Two upright servos form a walking robot's ankle, and this part holds the rear one to the front one. Datum: the front servo's pitch axis, along x, with y forward and z up. The front case fills x ±16, y ±16, z 11.5 to -38.5, and has M2 threads on both sides at y -13.5, z -8, -16, -24 and -32; the uppermost also takes a cover's screw. A crown on each side, y ±10, stands 1.5 proud. The rear case fills x ±16, y -23.5 to -55.5, z 11.5 to -38.5. Its rear face is bevelled 0.7 round the edge and has M2 threads at x ±13.5, z -3 and 5, and a crown 20 wide, 1.5 proud, up to z 6. A wire runs from that face round the side to the front servo. The cover's inner walls are at x ±17.8, and a foot yoke rolls behind y -60. Either servo may stall at 1.67 N m. Make 50 a year.

The joint between the servos has to pass a full stall torque within 1.8 mm on each side. A U of 1.0 mm 5052 does it: a web behind the rear servo and an arm along each flank, laser-cut, bent twice at 1 mm inside radius and anodised. An arm's outer face is at 17.05 mm, and a 0.6 mm screw head still clears the cover.

The web takes four screws and is notched 20.6 mm wide round the crown. The four holes end 0.35 mm short of the bends, which would pull them oval, so they are drilled after bending and before anodising. A strip 5.2 mm high remains above the notch.

Each arm bears on three screws down the front servo, 8 mm apart. When the front servo stalls, half of 1.67 N m over the outer two, 16 mm apart, is 52 N each, or 26 MPa of bearing on a 2 mm screw. A stall of the rear servo is worse: with the arms 33.1 mm apart, it lifts one and presses the other down with 50 N, 42.5 mm behind the screws. That is up to 2.14 N m on each arm, and with the 50 N shared by three screws it makes 135 N at an outer one, or 68 MPa. 5052-H32 yields at 193 MPa. A fourth hole lets the cover's screw through. A slot 25 x 9 mm in each arm passes the wire and leaves 6.5 mm of metal above it.

The model, in CadQuery:

```python
"""Ankle bracket. Wraps the roll servo from behind and reaches forward to the pitch servo"""

import math
import cadquery as cq

THIN = 1.0  # 5052 sheet of plates that lie inside a shell
GAP = 0.3  # between a shell and what it hides
SLIP = 0.05  # each side of a servo that goes in between two faces
M2_CLEAR = 2.4
CASE, HEAD, TAIL = 16.0, 11.5, 38.5  # half width and thickness; axis to each end
CROWN, CROWN_TOP, CROWN_END = 10.0, 17.5, 33.0  # raised middle of both faces
ROW = 13.5
PITCH = 8.0
GRIP = CASE + SLIP  # inner face of a bracket or pad on the flanges
ROOM = CROWN_TOP + GRIP - CASE + 0.25  # inner face of a shell
ANKLE_DOWN, ANKLE_BACK = TAIL - HEAD, 39.5  # ankle pitch to the middle of the roll servo
ANKLE_ARM_HOLES = [(-ROW, -k * PITCH) for k in (2, 3, 4)]  # their screws bear on the metal
ANKLE_WEB_HOLES = [(s * ROW, PITCH * k - ANKLE_DOWN) for s in (-1, 1) for k in (3, 4)]


def outline(plane, arcs):
    """A closed wire of arcs (x, y, radius) joined by their common tangents, from a sharp corner counterclockwise."""
    normals = []
    for (ax, ay, r), (bx, by, s) in zip(arcs, arcs[1:] + arcs[:1]):
        dx, dy = bx - ax, by - ay
        normals.append(math.atan2(dy, dx) - math.acos((r - s) / math.hypot(dx, dy)))
    wire = plane.moveTo(*arcs[0][:2])
    for k, (x, y, r) in enumerate(arcs[1:], 1):
        if r:
            start, sweep = normals[k - 1], (normals[k] - normals[k - 1]) % math.tau
            first, middle, last = [
                (x + r * math.cos(a), y + r * math.sin(a))
                for a in (start, start + sweep / 2, start + sweep)
            ]
            wire = wire.lineTo(*first).threePointArc(middle, last)
        else:
            wire = wire.lineTo(x, y)
    return wire.close()


face, low, notch, end = -ANKLE_BACK - CASE, -PITCH, CROWN + GAP, ANKLE_ARM_HOLES[-1][1] - 1.5
flat, root = GRIP - THIN, face + THIN  # centres of the bends
inner, outer = THIN * math.sqrt(0.5), 2 * THIN * math.sqrt(0.5)

# web with a bend at each side
web = (
    cq.Workplane("XY", origin=(0, 0, low))
    .moveTo(-GRIP, root)
    .threePointArc((-flat - inner, root - inner), (-flat, face))
    .lineTo(flat, face)
    .threePointArc((flat + inner, root - inner), (GRIP, root))
    .lineTo(GRIP + THIN, root)
    .threePointArc((flat + outer, root - outer), (flat, face - THIN))
    .lineTo(-flat, face - THIN)
    .threePointArc((-flat - outer, root - outer), (-GRIP - THIN, root))
    .close()
    .extrude(HEAD - low)
)
back = cq.Workplane("XZ", origin=(0, face, 0))
notch_top = CROWN_END + GAP - ANKLE_DOWN
web = web.cut(back.center(0, (low + notch_top) / 2).rect(2 * notch, notch_top - low).extrude(THIN))
web = web.cut(
    cq.Workplane("XZ", origin=(0, face, 0)).pushPoints(ANKLE_WEB_HOLES).circle(M2_CLEAR / 2).extrude(THIN)
)

arm = outline(
    cq.Workplane("YZ", origin=(GRIP, 0, 0)),
    [
        (root, HEAD, 0),
        (root, low, 0),
        (face + 9, low, 0),
        (-18, end, 2),
        (-notch - 2, end, 2),
        (-notch - 2, -7, 2),
        (-21, HEAD - 2, 2),
    ],
).extrude(THIN)
bracket = web.union(arm).union(arm.mirror("YZ"))

# the bus lead passes here
lead = cq.Workplane("XY").box(2 * ROOM, 25, 9).edges("|X").fillet(3).translate((0, -31.5, 0.5))
bracket = bracket.cut(lead)
bracket = bracket.cut(
    cq.Workplane("YZ")
    .pushPoints([(-ROW, -PITCH), *ANKLE_ARM_HOLES])
    .circle(M2_CLEAR / 2)
    .extrude(ROOM, both=True)
)

result = bracket
```
